- It takes a servo motor's torque to the gear that rolls a robot's forearm.
- Datum: the shoulder of the motor's shaft. The shaft is 16 mm, ends at 29 mm, and has a 5 x 5 x 20 key and an M5 thread in its end.
- Mating gear: module 1.5, 73 teeth, 20 degrees, face from 58 to 70 mm, axis 78.75 mm away.
- A ball bearing, 30 x 42 x 7, sits in a fixed plate from 74 to 81 mm.
- Motor and pinion go in together through a 55 mm bore.
- Peak torque 11 N m, about 3,500 rpm, reversing, in grease.
- We can't grind tooth flanks.
- 300 a year.

The axis distance fixes the teeth: 2 x 78.75 / 1.5 - 73 = 32. Their tips are 51 mm across, so the pinion passes the 55 mm bore with 2 mm all round.

The mesh lies about 35 mm beyond the end of the motor's shaft. Peak torque puts 11 / 0.024 = 458 N on the teeth, which would bend an overhung shaft. So the pinion runs on to 81 mm, and its ground 30 mm journal sits in the bearing right beside the teeth.

The 16 mm bore is 31 mm long. Beyond it the inside opens to 24 mm, which lets a screw and thick washer clamp the pinion to the shaft. The teeth are 14 mm wide and cover the gear's 12 mm with 1 mm to spare at each side.

I hob them in heat-treated 42CrMo4 and have them nitrided, which needs no quench and keeps them true.

The part in CadQuery (millimetres):

```python
"""Roll pinion."""

import math
import cadquery as cq


def polar(radius, angle):
    return radius * math.cos(math.radians(angle)), radius * math.sin(math.radians(angle))


def k5(bore):
    """The middle of k5, for an inner ring that turns under its load."""
    return bore + 0.005


MOTOR_SHAFT, MOTOR_REACH = 16, 35
KEY_WIDTH, KEY_SUNK = 5, 3  # DIN 6885, square
SHAFT_COLLAR = 6
KEYWAY_TOP = 0.3  # room over a key
B6806_BORE, B6806_WIDTH = 30, 7
BACKLASH = 0.02  # modules off each tooth: 0.06 mm in the meshes of the roll and twist gears
CASE_REAR = 200
CASE_FLOOR = 218
CASE_FRONT = 280
MODULE, TEETH, WIDTH = 1.5, 32, 14
ROLL_GEAR_X = CASE_FLOOR + 46


def keyway_reach(width, sunk, d):
    return d / 2 - sunk + width + KEYWAY_TOP


def half_tooth(module, teeth, radius):
    """Half the angle of a 20 degree involute tooth at a radius, in degrees."""
    involute, base = (lambda a: math.tan(a) - a), module * teeth / 2 * math.cos(math.radians(20))
    return math.degrees((math.pi / 2 - BACKLASH) / teeth + involute(math.radians(20)) - involute(math.acos(min(base / radius, 1))))


def spur_gear(m, teeth, width, at):
    """A spur gear with a tooth on +x, from z = at."""
    step = 360 / teeth
    pitch = m * teeth / 2
    root, radii = pitch - 1.25 * m, (pitch - 0.95 * m, pitch - 0.1 * m, pitch + m)
    foot = half_tooth(m, teeth, radii[0]) + math.degrees(0.2 * m / root)
    profile = cq.Workplane("XY", origin=(0, 0, at)).moveTo(*polar(root, -foot))
    for k in range(teeth):
        rising, falling = ([polar(r, k * step + side * half_tooth(m, teeth, r)) for r in radii] for side in (-1, 1))
        profile = (
            profile.lineTo(*rising[0])
            .threePointArc(rising[1], rising[2])
            .lineTo(*falling[2])
            .threePointArc(falling[1], falling[0])
            .lineTo(*polar(root, k * step + foot))
        )
        if k < teeth - 1:
            profile = profile.lineTo(*polar(root, (k + 1) * step - foot))
    return profile.close().extrude(width)


WRIST_PINION_BORE = MOTOR_REACH - SHAFT_COLLAR + 2
ROLL_PINION_LENGTH = CASE_FRONT + B6806_WIDTH - CASE_REAR - SHAFT_COLLAR
TEETH_AT = ROLL_GEAR_X - 1 - CASE_REAR - SHAFT_COLLAR
HUB = 32
WELL = 24  # a counterbore for the end washer
EDGE = 0.3

# hub, with the bearing's journal on its end
hub = (
    cq.Workplane("XY")
    .circle(HUB / 2)
    .extrude(ROLL_PINION_LENGTH - B6806_WIDTH)
    .faces(">Z")
    .workplane()
    .circle(k5(B6806_BORE) / 2)
    .extrude(B6806_WIDTH)
    .faces(">Z")
    .edges()
    .chamfer(EDGE)
)

# teeth, with a fillet where the long end of the hub meets them
part = (
    spur_gear(MODULE, TEETH, WIDTH, TEETH_AT)
    .union(hub)
    .edges(cq.selectors.NearestToPointSelector((0, 0, TEETH_AT)))
    .fillet(1)
)

# bore and well
part = (
    part.faces(">Z")
    .workplane(origin=(0, 0, ROLL_PINION_LENGTH))
    .cboreHole(MOTOR_SHAFT, WELL, ROLL_PINION_LENGTH - WRIST_PINION_BORE)
    .faces("<Z")
    .edges(cq.selectors.RadiusNthSelector(0))
    .chamfer(EDGE)
)

# keyway
keyway = (
    cq.Workplane("XY")
    .rect(keyway_reach(KEY_WIDTH, KEY_SUNK, MOTOR_SHAFT), KEY_WIDTH, centered=(False, True))
    .extrude(ROLL_PINION_LENGTH)
)

result = part.cut(keyway)
```
